Rain falls straight onto this part, the upper half of a turning generator housing, which carries a wind turbine's column. Measured up from the air gap's middle, a fixed shaft ends at 29.9 in a 52 × 15 mm bearing that starts at 14.37, a 148 mm magnet disc seats at 14.27 on six M4 screws on a 67 mm circle, and the column's foot sits at 37.5 with a pilot 49.94 mm wide and 3 mm long, six M6 screws and three 8 × 9 mm hollow dowels on an 84 mm circle, bringing 360 N m. The lower half enters with a spigot of 182.94 mm up to z = 5, from which three 5 mm pins stand 6 mm proud and six M4 screws 6.7 mm, all on a 170 mm circle, where three M4 jack screws also come up; an O-ring of 1.5 mm cord lies in the spigot's groove at z = 2. A fixed stator, 156 mm wide and 11.3 mm thick at its rim, stands in the middle of the gap; magnets pull the halves together with 680 N, a storm loads the bearing with 1.9 kN, and 3,000 are made a year.

The top is shut, so no seal faces the rain: 2.8 mm of metal remains between the room above the bearing and the column's recess. That recess is 50 mm wide and 3.3 mm deep, so the 3 mm pilot centres the column without bottoming.

Die-cast A380 allows a cone between drum and column face, which sheds water and braces the face. It is cored from inside into 12 pockets between 3 mm ribs, which keeps the roof near 4 mm thick.

Three dowels at 42 mm radius share 360 N m at 2.9 kN each. In seats 6 mm deep that is 60 MPa on the aluminium.

The 183 mm socket laps down over the lower half's spigot, so water runs past the joint. Pin holes are 5.1 mm, loose enough to assemble. Three small cored seats take the points of jack screws that part the halves. Socket, disc seat and bearing seat are turned in one chucking.

The model, in CadQuery:

```python
"""Upper housing."""

import math
import cadquery as cq

OVER = cq.Location((0, 0, 0), (1, 0, 0), 180)
M4, M6 = 4, 6
THREADS = {M4: (0.7, 3.3, 4.5), M6: (1, 5, 6.6)}
EDGE = 0.5  # chamfer on turned edges
DRUM_D, DRUM_H = 190, 17.5
BOSS_D, BOSS_H = 101, 37.5
DRAFT, CORE_DRAFT, CAST_R = 1.5, 3, 1.5
ROOF_D, ROOF_H = 178, 11.5  # the cone on the upper half
ROOF_WALL, ROOF_ROOM_IN, ROOF_ROOM_OUT, ROOF_RIBS, ROOF_RIB_T = 4, 49, 76, 12, 3  # cored out from inside
HUB_CIRCLE, HUB_SCREWS, HUB_TAP = 84, 6, 18.3  # M6 for the column's foot
DOWEL_D = 8
DOWEL_DEPTH = 6
DOWEL_SEAT_D = DOWEL_D - 0.02
DOWEL_GAP = 0.5
SEAM = 0.1  # each half stops this short of the middle
RIM_BORE, FLOOR_Z = 176.6, 13.7
SPIGOT_D = 183
SPIGOT_H = 5
RIM_CIRCLE, RIM_SCREWS, RIM_START = 170, 6, 30  # M4 from below
RIM_BOSS_D = 10
RIM_TAP = 7.8
JACKS = 3
JACK_START = 15
JACK_SEAT_D, JACK_SEAT = 2.8, 8  # a cored hole in each pad of the upper half takes the jack screw's cone point
PIN_START, PIN_D, PIN_L, PIN_DEPTH = JACK_START + 60, 5, 14, 8  # between the jacks, three pins carry the column's 360 N m across the seam, and clock the halves
PIN_EYE_D = PIN_D + 0.1
SEAT_WALL, CORE_OUT, CORE_TOP, CORE_CORNER = 3.2, 47, 34.5, 3  # pockets between the screw bosses
HUB_BOSS_W, HUB_BOSS_KNEE, WEB_T, DISC_BOSS_D = 12, 38.5, 2, 9  # with the draft, 2.8 of wall or more stand round each dowel
HUB_BOSS_CORE = (HUB_CIRCLE, 7.4, 5.5)  # before each M6 thread: circle, across, deep; reamed out where a dowel sits
DISC_BOSS_CORE = (66, 7.3, 9.5)  # behind each of the disc's threads: circle, across, deep
UPPER_WEB_CORE = (57, 4.5, 6.5)  # where the webs meet the seat: circle, across, deep
PILOT_D = 50
PILOT_H = 3.3
STATOR_T, AIR_GAP = 9.3, 1.2
MAGNET_T = 5
DISC_D = 148
DISC_T = 3.42
DISC_PLAY = 0.4
DISC_CIRCLE, DISC_SCREWS, DISC_START, DISC_TAP = 67, 6, 30, 10
DISC_Z = STATOR_T / 2 + AIR_GAP + MAGNET_T
DISC_SEAT = DISC_Z + DISC_T
STATOR_D = 156
UPPER_BEARING = (25, 52, 15, 33.6)  # 6205-2RZ/C4, floats on its journal
BEARING_Z = DISC_SEAT + 0.1  # the magnet discs keep the outer rings in
SEAT_TIGHT = 0.02
SHOULDER_BORE, BEARING_RELIEF = 47, 2
BLADES = 3


def lean(height, angle):
    return height * math.tan(math.radians(angle))


def ring_of(circle, count, start=0.0):
    return [
        cq.Location((0, 0, 0), (0, 0, 1), start + 360 * k / count) * cq.Location((circle / 2, 0, 0))
        for k in range(count)
    ]


def copies(tool, places, base=cq.Location()):
    """The tool at each of the places, which are seen from the base."""
    return cq.Compound.makeCompound([tool.val().moved(base * place) for place in places])


def flat(*points):
    return cq.Face.makeFromWires(cq.Wire.makePolygon(points, close=True))


def turned(profile):
    """A body of revolution about Z from its corners: (r, z), or (r, z, radius) where it is rounded."""
    half = flat(*(cq.Vector(corner[0], 0, corner[1]) for corner in profile))
    for r, z, radius in (corner for corner in profile if len(corner) == 3):
        spot = cq.Vector(r, 0, z)
        corner = min(half.Vertices(), key=lambda v: (v.Center() - spot).Length)
        half = half.fillet2D(radius, [corner])
    return cq.Workplane(obj=cq.Solid.revolve(half, 360.0, cq.Vector(0, 0, 0), cq.Vector(0, 0, 1)))


def tapped_hole(d, depth):
    """A blind thread from z = 0 downward, with its tap drill and the drill's point."""
    pitch, drill, _ = THREADS[d]
    floor = depth + 1.5 * pitch
    return turned([(0, 0), (d / 2, 0), (d / 2, -depth), (drill / 2, -depth), (drill / 2, -floor), (0, -floor - 0.3 * drill)])


def drafted_core(outline, start, top):
    """Stands on its outline; each line of it carries a leaning plane, each arc a cone."""
    base = outline.moved(cq.Location((0, 0, start)))
    up = cq.Vector(0, 0, top - start)
    inset = lean(top - start, CORE_DRAFT)
    straight = cq.Solid.extrudeLinear(base, up)
    sides, rim = [], []
    for edge in base.Edges():
        low = [edge.positionAt(t) for t in (0, 0.5, 1)]
        across = [edge.tangentAt(t).cross(cq.Vector(0, 0, 1)) for t in (0, 0.5, 1)]
        inward = inset if straight.isInside(low[1] + across[1] * 0.1 + up * 0.5) else -inset
        high = [p + up + n * inward for p, n in zip(low, across)]
        if edge.geomType() == "LINE":
            rim.append(cq.Edge.makeLine(high[0], high[2]))
            sides.append(flat(low[0], low[2], high[2], high[0]))
        else:
            rim.append(cq.Edge.makeThreePointArc(*high))
            centre = edge.arcCenter()
            axis = (low[0] - centre).cross(edge.tangentAt(0))
            angle = math.degrees(edge.Length() / edge.radius())
            wedge = cq.Solid.revolve(flat(low[0], high[0], centre + up, centre), angle, centre, centre + axis)
            sides += [face for face in wedge.Faces() if face.geomType() == "CONE"]
    lid = cq.Face.makeFromWires(cq.Wire.assembleEdges(rim))
    core = cq.Solid.makeSolid(cq.Shell.makeShell([base, lid, *sides]))
    return cq.Workplane(obj=core).faces(">Z").edges().fillet(CAST_R)


def drum_core():
    """The room for the stator, between the bosses of the rim screws, and those of jack screws and pins."""
    room = (
        cq.Sketch()
        .circle(RIM_BORE / 2)
        .push(ring_of(RIM_CIRCLE, RIM_SCREWS, RIM_START) + ring_of(RIM_CIRCLE, 2 * JACKS, -JACK_START))
        .circle(RIM_BOSS_D / 2, mode="s")
        .reset()
        .clean()
    )
    outline = next(iter(room))
    return drafted_core(outline.fillet2D(CORE_CORNER, outline.Vertices()), SPIGOT_H - 1, FLOOR_Z)


def boss_core(bearing):
    """A pocket round the bearing: between two bosses for M6, and past one for M4."""
    inner = bearing[1] / 2 + SEAT_WALL
    flank = [(inner - 1, WEB_T / 2), ((HUB_CIRCLE - HUB_BOSS_W) / 2, WEB_T / 2), (HUB_BOSS_KNEE, HUB_BOSS_W / 2), (CORE_OUT + 1, HUB_BOSS_W / 2)]
    boss = [(x, -y) for x, y in flank] + flank[::-1]
    ring = (
        cq.Sketch()
        .circle(CORE_OUT)
        .circle(inner, mode="s")
        .push(ring_of(0, HUB_SCREWS))
        .polygon(boss + boss[:1], mode="s")
        .reset()
        .push(ring_of(DISC_CIRCLE, DISC_SCREWS, DISC_START))
        .circle(DISC_BOSS_D / 2, mode="s")
        .reset()
        .clean()
    )
    outline = next(iter(ring))
    return drafted_core(outline.fillet2D(CORE_CORNER, outline.Vertices()), FLOOR_Z - 1, CORE_TOP)


def roof_core():
    """A pocket under the cone, between two ribs."""
    flank = [(x, lean(x, 180 / ROOF_RIBS) - ROOF_RIB_T / 2) for x in (ROOF_ROOM_IN, ROOF_ROOM_OUT)]
    roof = cq.Plane(origin=(ROOF_D / 2, 0, DRUM_H - ROOF_WALL), xDir=(0, 1, 0), normal=(ROOF_H, 0, (ROOF_D - BOSS_D) / 2))
    return (
        cq.Workplane("XY", origin=(0, 0, FLOOR_Z - 1))
        .polyline([(x, -y) for x, y in flank] + flank[::-1])
        .close()
        .extrude(CORE_TOP - FLOOR_Z, taper=CORE_DRAFT)
        .cut(cq.Workplane(roof).rect(ROOF_D, ROOF_D).extrude(BOSS_H))
        .edges("not <Z")
        .fillet(CAST_R)
    )


def core_pin(d, depth, draft=CORE_DRAFT):
    """A drafted blind hole from z = 0 downward."""
    return turned([(0, 1), (d / 2 + lean(1, draft), 1), (d / 2 - lean(depth, draft), -depth, d / 5), (0, -depth)])


def housing_skin():
    """The cast outside, from the joint to the boss's face."""
    return [
        (DRUM_D / 2 - lean(SEAM, DRAFT), SEAM),
        (DRUM_D / 2 - lean(DRUM_H, DRAFT), DRUM_H, CAST_R),
        (ROOF_D / 2, DRUM_H),
        (BOSS_D / 2 + lean(BOSS_H - DRUM_H - ROOF_H, DRAFT), DRUM_H + ROOF_H, CAST_R),
        (BOSS_D / 2, BOSS_H),
    ]


def housing_half(profile):
    """The solid round body, less the cores."""
    half = (
        turned(profile)
        .cut(copies(roof_core(), ring_of(0, ROOF_RIBS)))
        .cut(copies(core_pin(JACK_SEAT_D, JACK_SEAT, DRAFT), ring_of(RIM_CIRCLE, JACKS, JACK_START), cq.Location((0, 0, SPIGOT_H)) * OVER))
        .cut(drum_core())
        .cut(copies(boss_core(UPPER_BEARING), ring_of(0, HUB_SCREWS)))
    )
    # Bosses and webs are cored out from the face.
    for (circle, d, depth), start in ((DISC_BOSS_CORE, DISC_START), (HUB_BOSS_CORE, 0), (UPPER_WEB_CORE, 0)):
        half = half.cut(copies(core_pin(d, depth), ring_of(circle, HUB_SCREWS, start), cq.Location((0, 0, BOSS_H))))
    return half


def disc_seat():
    """Corners of the magnet disc's register, from the open side."""
    register = (DISC_D + DISC_PLAY) / 2
    return [(register, DISC_Z), (register, DISC_SEAT)]


def bearing_seat(bearing):
    """Corners of a seat from its lead-in to its shoulder."""
    r, top = (bearing[1] - SEAT_TIGHT) / 2, BEARING_Z + bearing[2]
    return [(r + 0.4, DISC_SEAT), (r, DISC_SEAT + 1), (r, top)]


def upper_bore():
    top = BEARING_Z + UPPER_BEARING[2]
    return [*bearing_seat(UPPER_BEARING), (SHOULDER_BORE / 2, top), (SHOULDER_BORE / 2, top + BEARING_RELIEF, 0.5), (0, top + BEARING_RELIEF)]


def pilot_recess():
    return [(PILOT_D / 2 + EDGE, BOSS_H), (PILOT_D / 2, BOSS_H - EDGE), (PILOT_D / 2, BOSS_H - PILOT_H), (0, BOSS_H - PILOT_H)]


def rim_socket():
    """In the upper half, from the O-ring's lead-in to the face on which the halves meet."""
    r = SPIGOT_D / 2
    return [(r + 0.4, SEAM), (r, 1), (r, SPIGOT_H), (STATOR_D / 2, SPIGOT_H)]


housing = housing_half([*reversed(housing_skin() + pilot_recess()), *rim_socket(), *disc_seat(), *upper_bore()])
housing = housing.faces(">Z").edges(cq.selectors.RadiusNthSelector(-1)).chamfer(EDGE)

# For the column outside, for the magnet disc inside, and for the rim screws from below.
housing = housing.cut(copies(tapped_hole(M6, HUB_TAP), ring_of(HUB_CIRCLE, HUB_SCREWS), cq.Location((0, 0, BOSS_H))))
housing = housing.cut(copies(tapped_hole(M4, DISC_TAP), ring_of(DISC_CIRCLE, DISC_SCREWS, DISC_START), cq.Location((0, 0, DISC_SEAT)) * OVER))
housing = housing.cut(copies(tapped_hole(M4, RIM_TAP), ring_of(RIM_CIRCLE, RIM_SCREWS, RIM_START), cq.Location((0, 0, SPIGOT_H)) * OVER))

dowel_seats = (
    cq.Workplane("XY", origin=(0, 0, BOSS_H))
    .polarArray(HUB_CIRCLE / 2, 0, 360, BLADES)
    .circle(DOWEL_SEAT_D / 2)
    .extrude(-DOWEL_DEPTH)
)
pin_eyes = (
    cq.Workplane("XY", origin=(0, 0, SPIGOT_H))
    .polarArray(RIM_CIRCLE / 2, -PIN_START, 360, JACKS)
    .circle(PIN_EYE_D / 2)
    .extrude(PIN_L - PIN_DEPTH + 2 * DOWEL_GAP)
)

result = housing.cut(dowel_seats).cut(pin_eyes)
```
